- Forearm of a welding robot: carries the wrist, two motors and the torch cable.
- Datum: wrist centre; x toward the elbow, y across, z up.
- Elbow end, x = 392: spindle with a 90 mm pilot, eight M5 on a 76 mm circle at 40° steps, the top place left for motor leads. A 55 mm tube enters 21 mm deep.
- The cable needs 50 mm throughout.
- Wrist: side faces at y = ±54, and from 49 mm out a ring 120 mm across; sweeps 113 mm radius from -135° to +90°.
- Bend reducer at +y: 60 mm body, flange at y = 61.5, six M4 on 72 mm. Opposite: bearing of 65 mm outside diameter.
- Motors: 40 x 40 x 88 mm, crosswise, at z = 52.5 and x = 265 (+y) and 220 (-y). Belts run at y = ±70 to 79.
- Peak torque: roll 90 N m, bend 43 N m; 9 kg at the wrist.
- Spatter, IP54. 3,000 a year.

The cable, both motors and two belts must share one slim link, so I make it an arch over an open channel that ends in a fork. There the cable can be reached from below. The channel's roof is at z = 25 with a 5 mm wall above it, and the motors start at z = 32.5. They lie side by side with 4.6 mm between them.

A356 keeps the load on the elbow low. A gravity die forms the outside; sand cores form channel and motor rooms.

Each side is open for fitting motor and belt. Its cover face slants 3°, so the arm narrows toward the elbow. At the motors the belts stand up to 16 mm outside that face, so the covers must bulge over them.

Inside the fork, 90 mm bosses are faced at y = ±55, which leaves 1 mm to the wrist. Their edges are cast with a 3 mm bevel, since no chamfer mill reaches in. The root flares to a 156 mm flange round the spindle's screws, and a curved slot, 12 mm wide, passes the leads.

The model, in FreeCAD:

```python
"""Upper arm."""

import FreeCAD as App
import Part
from FreeCAD import Vector
import math

STOCK = 3
LEAD_IN = 0.5
PLAY = 0.04  # comes off spigots and shafts
BEARING_GRIP = 0.02
PITCH = {3: 0.5, 4: 0.7, 5: 0.8, 6: 1, 8: 1.25, 10: 1.5, 12: 1.75, 16: 2}
UP, DOWN, NEAR, FAR, FRONT, REAR = (Vector(*v) for v in ((0, 0, 1), (0, 0, -1), (0, -1, 0), (0, 1, 0), (-1, 0, 0), (1, 0, 0)))
BEND_BELT = (204, 24, 24)  # teeth, driven, driver
TWIST_BELT = (196, 72, 16)
BELT_PITCH = 3
HOLLOW_D = 50
GUIDE_D = 55
GUIDE_SEAT = 18
GUIDE_GRIP = 0.05
GUIDE_GROUND = GUIDE_D - 2 * PLAY
SPINDLE_CIRCLE = 76
SPINDLE_PILOT = 90
ROOT_X, ROOT_WALL_X, ROOT_R, FORK_HALF, FORK_END, CHEEK_BOSS_Y = 392, 368, 78, 63, 125, 55
CHEEK_BOSS_D, CHEEK_BEVEL, BEND_FACE_Y = 90, 3, 61.5
RIM_Y = 77
RIM_SLANT = 3
RIM_W = 5
CHEEK_WALL = 5
WRIST_MOTOR_Y = 55
WRIST_MOTOR_Z = 52.5
PLATE_SLOTS = (30, 44)
PLATE_DROP = 8
LEAD_SLOT_R, LEAD_SLOT_W, LEAD_SLOT_ANGLE = 35.5, 12, 16  # one straight slot through gear, spindle and arm passes the wrist harness' plugs
BEND_CIRCLE = 72
BRANCH_D = 10
MILL_POINT, JIG_POINT = 140, 118  # a jig's twist drills have a sharper point than the mill's carbide ones


def facing(at, way, x=None):
    """The plane at a point that looks along way."""
    if x is None:
        x = FAR if abs(way.x) > 0.9 else REAR
    x = x - way * x.dot(way)
    return App.Placement(Vector(at), App.Rotation(x, way.cross(x), way, "ZXY"))


def level(z):
    return facing((0, 0, z), UP)


def side(y):
    return facing((0, y, 0), NEAR)


def cross(x):
    return facing((x, 0, 0), REAR)


def ring_of(at, way, circle, count, start=0.0):
    plane = facing(at, way)
    angles = [math.radians(start + 360 * k / count) for k in range(count)]
    return [plane.multVec(Vector(circle / 2 * math.cos(a), circle / 2 * math.sin(a), 0)) for a in angles]


def oblong(u0, u1, v0, v1, r=0):
    return [(u0, v0, r), (u1, v0, r), (u1, v1, r), (u0, v1, r)]


def outline(plane, corners, inset=0.0):
    """A face from corners (u, v, radius) that run anticlockwise, drawn in by inset."""
    points, runs = [Vector(c[0], c[1], 0) for c in corners], []
    for k, corner in enumerate(corners):
        come = (points[k] - points[k - 1]).normalize()
        go = (points[(k + 1) % len(points)] - points[k]).normalize()
        turn = math.atan2(come.cross(go).z, come.dot(go))
        inward = UP.cross(come + go).normalize()
        tip = points[k] + inward * (inset / math.cos(turn / 2))
        r = max(corner[2] - math.copysign(1, turn) * inset, 0.5) if len(corner) > 2 and corner[2] else 0
        leg = r * abs(math.tan(turn / 2))
        runs.append((tip - come * leg, tip + inward * math.copysign(r / math.cos(turn / 2) - r, turn), tip + go * leg))
    edges = []
    for k, (start, middle, end) in enumerate(runs):
        if (start - runs[k - 1][2]).Length > 1e-6:
            edges.append(Part.LineSegment(runs[k - 1][2], start).toShape())
        if (end - start).Length > 1e-6:
            edges.append(Part.Arc(start, middle, end).toShape())
    face = Part.Face(Part.Wire(edges))
    face.Placement = plane
    return face


def rod(at, way, d, length):
    return Part.makeCylinder(d / 2, length, Vector(at), way)


def panel(at, way, w, h, thickness, r=0):
    return outline(facing(at, way), oblong(-w / 2, w / 2, -h / 2, h / 2, r)).extrude(way * thickness)


def spin(at, way, corners):
    """Revolves corners (radius, height, fillet) about the line through at."""
    turned = facing(at, way).Rotation
    profile = outline(facing(at, turned.multVec(NEAR), turned.multVec(REAR)), corners)
    return profile.revolve(Vector(at), way, 360)


def eased(rows, count):
    """Rows at even steps of their first number, on curves through the given rows that never overshoot."""
    rates = [[(v - u) / (b[0] - a[0]) for u, v in zip(a, b)] for a, b in zip(rows, rows[1:])]
    slopes = [rates[0], *([2 * p * q / (p + q) if p * q > 0 else 0 for p, q in zip(a, b)] for a, b in zip(rates, rates[1:])), rates[-1]]
    out = []
    for i in range(count):
        s = rows[0][0] + (rows[-1][0] - rows[0][0]) * i / (count - 1)
        k = max(j for j in range(len(rows) - 1) if rows[j][0] <= s)
        h = rows[k + 1][0] - rows[k][0]
        t = (s - rows[k][0]) / h
        out.append([(1 + 2 * t) * (1 - t) ** 2 * a + t * (1 - t) ** 2 * h * p + t * t * (3 - 2 * t) * b + t * t * (t - 1) * h * q
                    for a, b, p, q in zip(rows[k], rows[k + 1], slopes[k], slopes[k + 1])])
    return out


def faced(way, spots, d, stock=STOCK):
    """Cutters whose seams lie across the arm, clear of the narrow bosses."""
    cutters = []
    for p in spots:
        cutter = Part.makeCylinder(d / 2, stock + 1)
        cutter.Placement = facing(p, way)
        cutters.append(cutter)
    return cutters


def skimmed(way, path, cutter, stock=STOCK):
    (a, b), r = path, cutter / 2
    return [outline(facing(a, way, b - a), oblong(-r, (b - a).Length + r, -r, r, r)).extrude(way * (stock + 1))]


def slotted(way, arc, width, depth):
    """A curved slot through three points."""
    centre = Part.Arc(*arc).toShape().Curve.Center
    a, b, c = arc
    u, v, w = [(p - centre).normalize() * (width / 2) for p in arc]
    edges = [
        Part.Arc(a + u, b + v, c + w).toShape(),
        Part.Arc(c + w, c + way.cross(w), c - w).toShape(),
        Part.Arc(c - w, b - v, a - u).toShape(),
        Part.Arc(a - u, a - way.cross(u), a + u).toShape(),
    ]
    return [Part.Face(Part.Wire(edges)).extrude(way * -depth)]


def bored(way, spots, d, depth):
    return [rod(Vector(p) + way * 0.5, way * -1, d, depth + 0.5) for p in spots]


def seat(way, spots, d, depth):
    """A fitting bore with a lead-in."""
    r = d / 2
    return [spin(p, way, [(0, -depth), (r, -depth), (r, -LEAD_IN), (r + LEAD_IN, 0), (0, 0)]) for p in spots]


def drilled(way, spots, d, depth, point=MILL_POINT):
    r = d / 2
    tip = r * math.tan(math.radians(90 - point / 2))
    return [spin(p, way, [(0, -depth - tip), (r, -depth), (r, 0.5), (0, 0.5)]) for p in spots]


def tapped(way, spots, d, depth, point=MILL_POINT):
    r = d / 2
    core, deep = round(d - PITCH[d] + 0.01, 1), depth + 2.5 * PITCH[d]
    tip = core / 2 * math.tan(math.radians(90 - point / 2))
    profile = [(0, -deep - tip), (core / 2, -deep), (core / 2, -depth), (r, -depth), (r, 0.5), (0, 0.5)]
    return [spin(p, way, profile) for p in spots]


def back_faced(way, spots, d, stock):
    """A face that looks away from the spindle, reached through its own bore."""
    return [rod(p, way * -1, d, stock + 1) for p in spots]


def dimpled(way, spot):
    """One of two witness marks that stand side by side when a wrist axis is at zero."""
    return drilled(way, [spot], 2, 1, JIG_POINT)


def spindle_spots(at, way):
    """Nine even places; the lead slot takes the top one, and screws the rest."""
    return ring_of(at, way, SPINDLE_CIRCLE, 9, 90)[1:]


def lead_slot(at, way):
    return [ring_of(at, way, 2 * LEAD_SLOT_R, 1, 90 + k * LEAD_SLOT_ANGLE)[0] for k in (-1, 0, 1)]


def belt_centres(belt):
    teeth, driven, driver = belt
    r1, r2 = (n * BELT_PITCH / (2 * math.pi) for n in (driven, driver))
    free = teeth * BELT_PITCH - math.pi * (r1 + r2)
    return (free + math.sqrt(free ** 2 - 8 * (r1 - r2) ** 2)) / 4


def rim_way(hand):
    slant = math.radians(RIM_SLANT)
    return Vector(math.sin(slant), hand * math.cos(slant), 0)


def rim(hand, lift=0.0):
    """The joint face of a side cover; the arm narrows toward its root. hand: -1 near, 1 far."""
    way = rim_way(hand)
    return facing(Vector(0, hand * RIM_Y, 0) + way * lift, way)


def on_rim(hand, points, lift=0.0):
    return [rim(hand, lift).multVec(Vector(p[0], -hand * p[1], 0)) for p in points]


def between_rims(shape, lift):
    """What is left of a shape between the two joint faces."""
    for hand in (-1, 1):
        outside = Part.makeBox(1000, 1000, 200, Vector(-500, -500, 0))
        outside.Placement = rim(hand, lift)
        shape = shape.cut(outside)
    return shape


def cover_face(hand, cutter, stock):
    path = [(x, -hand * z) for x, z in RIM_PATH[::-hand]]
    return [outline(rim(hand), path, -cutter / 2).extrude(rim_way(hand) * (stock + 1))]


def cover_bosses(hand):
    """The cover screws' bosses, each with its seam buried in the arm's wall."""
    wall = outline(level(0), ARCH).OuterWire
    bosses = []
    for p in COVER_SPOTS:
        nearest = wall.distToShape(Part.Vertex(p))[1][0][0]
        spot, outer = on_rim(hand, [p, nearest], 40)
        boss = Part.makeCylinder(5, 54)
        boss.Placement = facing(spot, rim_way(hand) * -1, outer - spot)
        bosses.append(boss)
    return bosses


def plate_spots(hand):
    return [WRIST_MOTORS[hand] + Vector(hand * x, 0, -PLATE_DROP) for x in PLATE_SLOTS]


ARCH = [(-52, -53, 50), (20, -52, 120), (125, -35, 300), (250, -35, 600), (380, -41, 45), (380, 73, 12), (290, 81, 600), (185, 81, 400), (-52, 44, 50)]
ARCH_CROWN = 3  # at the die's parting line
TROUGH_ROWS = [(60, FORK_HALF - 0.5), (130, 57), (200, 50), (300, 45), (345, 40), (ROOT_WALL_X, 30)]  # x, half width
COVER_LINE = outline(level(0), ARCH, 5.5).OuterWire
COVER_SPOTS = [COVER_LINE.distToShape(Part.Vertex(Vector(x, y, 0)))[1][0][0] for x, y in
               ((-41, 21), (48, 52), (125, 63), (192, 72), (295, 73), (374, 58), (366, -18), (287, -31), (198, -30), (124, -31), (58, -40), (-31, -36))]
WRIST_MOTORS = {hand: Vector(math.sqrt(belt_centres(belt) ** 2 - WRIST_MOTOR_Z ** 2), hand * WRIST_MOTOR_Y, WRIST_MOTOR_Z) for hand, belt in ((1, BEND_BELT), (-1, TWIST_BELT))}
RIM_PATH = [(-40, -14), (-22, -36), (20, -38), (125, -22), (335, -26), (362.2, -10), (362.2, 66), (185, 64), (-24, 32), (-40, 12)]
ARM_CLIP_AT = Vector(350, BRANCH_D / 2 + 2, LEAD_SLOT_R + 16)
LEAD_CLIP_SPOTS = [Vector(x, 56, 26) for x in (302, 190)]  # they hold the twist motor's leads against the trough, under the bend belt
ARM_EARTH = Vector(326, 40, 61)
ARM_BOSS = Vector(168, 0, 85)  # for a clamp of the user's hoses
UPPER_CUTS = [
    *(cut for hand in (-1, 1) for cut in (
        cover_face(hand, 40, 2),
        tapped(rim_way(hand), on_rim(hand, [p for p in COVER_SPOTS if not 40 < p.x < 130]), 4, 8),  # cover threads
        tapped(rim_way(hand), on_rim(hand, [p for p in COVER_SPOTS if 40 < p.x < 130]), 4, 16))),  # cover threads through the cheek
    *(cut for hand in (-1, 1) for cut in (
        skimmed(FAR * hand, [WRIST_MOTORS[hand] + Vector(hand * x, 0, -PLATE_DROP) for x in (24, 50)], 20, 2),  # motor plate pad
        tapped(FAR * hand, plate_spots(hand), 4, 10))),  # motor plate threads
    faced(FAR, [(0, BEND_FACE_Y, 0)], 81, FORK_HALF + CHEEK_WALL - BEND_FACE_Y),  # reducer face
    seat(FAR, [(0, BEND_FACE_Y, 0)], 60, 10),  # reducer seat
    tapped(FAR, ring_of((0, BEND_FACE_Y, 0), FAR, BEND_CIRCLE, 6, 20), 4, 8),  # reducer threads
    faced(FAR, [ARM_EARTH], 14, 2),  # earth boss
    tapped(FAR, [ARM_EARTH], 5, 11),  # earth thread
    faced(FAR, LEAD_CLIP_SPOTS, 18, 2),  # lead clip bosses
    tapped(FAR, LEAD_CLIP_SPOTS, 5, 10),  # lead clip threads
    *(back_faced(FAR * hand, [(0, hand * CHEEK_BOSS_Y, 0)], CHEEK_BOSS_D + 3, 2) for hand in (-1, 1)),  # inside of the fork
    faced(NEAR, [ARM_CLIP_AT], 20, 2),  # clip boss
    tapped(NEAR, [ARM_CLIP_AT], 5, 11),  # clip thread
    faced(NEAR, [(0, -FORK_HALF - 4, 0)], 74, 1),  # pulley recess
    seat(NEAR, [(0, -FORK_HALF - 4, 0)], 65 - BEARING_GRIP, 15),  # support bearing seat
    faced(REAR, [(ROOT_X, 0, 0)], 2 * ROOT_R + 4),  # root face
    seat(REAR, [(ROOT_X, 0, 0)], SPINDLE_PILOT, 3),  # spindle seat
    seat(REAR, [(ROOT_X - 3, 0, 0)], GUIDE_GROUND - GUIDE_GRIP, GUIDE_SEAT),  # guide tube seat
    bored(REAR, [(ROOT_X - 3 - GUIDE_SEAT, 0, 0)], HOLLOW_D, 3.5),  # cable way
    slotted(REAR, lead_slot((ROOT_X - 3, 0, 0), REAR), LEAD_SLOT_W, 21.5),  # lead slot
    tapped(REAR, spindle_spots((ROOT_X - 3, 0, 0), REAR), 5, 14),  # spindle threads
]
UPPER_JIG_CUTS = [
    tapped(UP, [ARM_BOSS], 5, 7.5, JIG_POINT),  # clamp thread
    dimpled(NEAR, (ROOT_X - 4, -ROOT_R, 0)),
    dimpled(FRONT, (-52.5, -70, 0)),
]


def trough(grow):
    """The fork's gap and the channel under the arch, in which the torch cable runs."""
    sections = [outline(cross(x + grow * (x > 360)), oblong(-half, half, -130, HOLLOW_D / 2, 22), -grow).OuterWire
                for x, half in eased(TROUGH_ROWS, 10)]
    channel = Part.makeLoft(sections, True, False, False, 8)
    gap = outline(level(-140), oblong(-160, FORK_END, -FORK_HALF, FORK_HALF, 48), -grow).extrude(UP * 260)
    return channel.fuse(gap)


def upper_casting():
    sections = [outline(side(y), ARCH, inset).OuterWire for y, inset in ((-82, 0.8), (0, -ARCH_CROWN), (82, 0.8))]
    arm = between_rims(Part.makeLoft(sections, True, False, False, 8), 2)

    # the root flares into its flange
    root = spin((0, 0, 0), REAR, [(0, 318), (36, 318), (50, 345, 60), (ROOT_R - 1, 378, 8), (ROOT_R - 1, 385), (0, 385)])
    arm = arm.fuse(between_rims(root, -1))
    arm = arm.fuse(rod((384, 0, 0), REAR, 2 * ROOT_R, ROOT_X + STOCK - 384))
    arm = arm.fuse(spin(ARM_BOSS, DOWN, [(0, 0), (7, 0, 1.5), (10, 14), (0, 14)])).removeSplitter()

    # rooms for motors and belts
    rooms = outline(side(-90), ARCH, RIM_W).extrude(FAR * 180)
    kept = [
        trough(CHEEK_WALL),
        rod((ROOT_WALL_X, 0, 0), REAR, 96, 20),
        outline(facing(ARM_CLIP_AT + NEAR * 2, FAR, UP), oblong(-6, 34, -6, 6, 5.5)).extrude(FAR * 19),
        outline(facing(ARM_EARTH + FAR * 2, NEAR, UP), oblong(-6, 20, -6, 6, 5.5)).extrude(NEAR * 19),
        *(rod(p + FAR * 2, NEAR, 12, 20) for p in LEAD_CLIP_SPOTS),
    ]
    for hand in (-1, 1):
        kept += cover_bosses(hand)
        kept.append(panel(WRIST_MOTORS[hand] + Vector(hand * 37, hand * 2, -PLATE_DROP), NEAR * hand, 26, 16, 16, 4))
        kept.append(panel(WRIST_MOTORS[hand] + Vector(hand * 37, -hand, -22), NEAR * hand, 20, 24, 12))
    for solid in kept:
        rooms = rooms.cut(solid)
    arm = arm.cut(rooms)

    arm = arm.cut(trough(0))
    r, h = CHEEK_BOSS_D / 2, FORK_HALF + 3 - CHEEK_BOSS_Y
    for hand in (-1, 1):  # no chamfer mill reaches into the fork, so the bosses are cast with a bevel that outlasts their facing
        arm = arm.fuse(spin((0, hand * (CHEEK_BOSS_Y - 2), 0), FAR * hand, [(0, 0), (r - CHEEK_BEVEL, 0), (r, CHEEK_BEVEL), (r, h), (0, h)]))
    arm = arm.cut(rod((0, 0, 0), FAR, 54, 70))
    arm = arm.cut(rod((0, 0, 0), NEAR, 59, 70))
    arm = arm.cut(rod((360, 0, 0), REAR, 46, 40))
    return arm.removeSplitter()


piece = upper_casting()
for cut in UPPER_CUTS + UPPER_JIG_CUTS:
    piece = piece.cut(cut)

result = piece.removeSplitter()
Part.show(result)
```
